A warehouse robot's chassis rests on three swinging arms, and each arm needs a pivot mount on the chassis' flat top. Measured from the middle of the mount's underside, the 15 mm pivot pin lies across it 28 mm up. The arm is 20 mm thick, and 21 mm over the bush flanges at its hub. The chassis offers four M6 threads, 38 mm apart along the pin and 44 mm across it. The mount also limits the swing to about 2 degrees each way: a urethane pad 60 x 20 x 3 mm meets the arm's underside, with its top face 11 mm above the chassis. Each mount carries 500 N standing and three times that over floor joints; 1,500 are needed a year.

The pin needs support on both sides of the arm, so this is a fork. At 1,500 a year in one simple shape, I mill it from sawn 6061 block in two holdings, and ream the pin's hole through both cheeks together so that they line up.

The slot is 21.4 mm wide, which gives the bush flanges 0.4 mm of play. The cheeks are 10 mm thick: 1,500 N on two of them over a 15 mm pin is only 5 MPa. Round the hole stand 6.5 mm of metal, above and to both sides.

The slot's floor is 8 mm up, so the 3 mm pad ends at the required 11. The floor runs the full 60 mm, so the pad stops the arm 30 mm from the pin on either side. The foot is 53 mm wide, with ears 14 mm high under the four screws. The cheeks are only 28 mm long, which leaves the screw heads free for a key from above.

The part in build123d (millimetres):

```python
"""Hinge seat. A fork with its pin along x. A pad on the floor of the slot stops the rocker."""

from typing import NamedTuple
from build123d import *

DOWN = (0, 0, -1)
LEFT = (-1, 0, 0)
SIDES = (1, -1)  # right, left
ON_FACE = (Align.CENTER, Align.CENTER, Align.MIN)
SEAT_Z = 48
HINGE_Z = 76
HINGE_W = 19
SEAT_L, SEAT_FOOT_W, SEAT_CHEEK, SEAT_BASE, SEAT_EAR, SEAT_HOLES, SEAT_PLAY = 60, 53, 10, 8, 6, (44, 38), 0.4
SHAFT_D = 15
BUSH_FLANGE_T = 1
SEAT_GAP = HINGE_W + 2 * BUSH_FLANGE_T + SEAT_PLAY
SEAT_W = SEAT_GAP + 2 * SEAT_CHEEK


def grid(across, along):
    """The four corners of a hole pattern."""
    return [(s * across / 2, e * along / 2) for s in SIDES for e in SIDES]


PITCH = {3: 0.5, 4: 0.7, 5: 0.8, 6: 1.0, 8: 1.25, 10: 1.5}
CLEAR = {3: 3.4, 4: 4.5, 5: 5.5, 6: 6.6, 8: 9, 10: 10.5}
POINT = 0.3  # height of a drill's point, in diameters
LEAD_IN = 0.5


class Drilling(NamedTuple):
    """A hole: its mouth, its direction and how it is finished (drill, tap or ream)."""

    at: tuple
    along: tuple
    d: float
    depth: float
    finish: str = "drill"
    through: bool = False
    sink: float = 0  # diameter of a 90 degree countersink
    bore: tuple = (0, 0)  # diameter and depth of a counterbore

    @property
    def pilot(self):
        return round({"tap": self.d - PITCH.get(self.d, 0), "ream": round(self.d, 1) - 0.25}.get(self.finish, self.d), 2)

    @property
    def pilot_depth(self):
        return self.depth + (0 if self.through else {"tap": 3 * PITCH.get(self.d, 0), "ream": 0.5}.get(self.finish, 0))


def clearance(at, along, size, depth, **more):
    return Drilling(at, along, CLEAR[size], depth, through=True, **more)


def reamed(at, along, d, depth, through=False):
    return Drilling(at, along, d, depth, "ream", through, sink=round(d, 1) + 2 * LEAD_IN)


def turned(*profile):
    """A solid of revolution about z from (radius, z) corners."""
    with BuildPart() as part:
        with BuildSketch(Plane.XZ):
            Polygon(*dict.fromkeys(profile), align=None)
        revolve(axis=Axis.Z)
    return part.part


def drills(holes):
    """The rooms that these holes take."""
    rooms = []
    for h in holes:
        r, (bore_d, bore_depth) = h.d / 2, h.bore
        wide = bore_d / 2 or r
        mouth = [(h.sink / 2, 0), (wide, h.sink / 2 - wide)] if h.sink else [(wide, 0)]
        mouth += [(wide, bore_depth), (r, bore_depth)] if bore_d else []
        end = [(0, h.depth)] if h.through else [(h.pilot / 2, h.depth), (h.pilot / 2, h.pilot_depth), (0, h.pilot_depth + POINT * h.pilot)]
        rooms.append(Plane(h.at, z_dir=h.along) * turned((0, 0), *mouth, (r, h.depth), *end))
    return rooms


SEAT_PIN_Z, SEAT_TOWER = HINGE_Z - SEAT_Z, 28
SEAT_BOLT_HOLES = [clearance((x, y, SEAT_BASE + SEAT_EAR), DOWN, 6, SEAT_BASE + SEAT_EAR) for x, y in grid(SEAT_HOLES[1], SEAT_HOLES[0])]
SEAT_PIN_HOLE = reamed((SEAT_W / 2, 0, SEAT_PIN_Z), LEFT, SHAFT_D + 0.03, SEAT_W, through=True)

with BuildPart() as part:
    Box(SEAT_FOOT_W, SEAT_L, SEAT_BASE + SEAT_EAR, align=ON_FACE)
    Box(SEAT_W, SEAT_TOWER, SEAT_PIN_Z + SEAT_TOWER / 2, align=ON_FACE)
    with Locations((0, 0, SEAT_BASE)):
        Box(SEAT_GAP, SEAT_L, 50, align=ON_FACE, mode=Mode.SUBTRACT)
    add(drills([*SEAT_BOLT_HOLES, SEAT_PIN_HOLE]), mode=Mode.SUBTRACT)

result = part.part
```
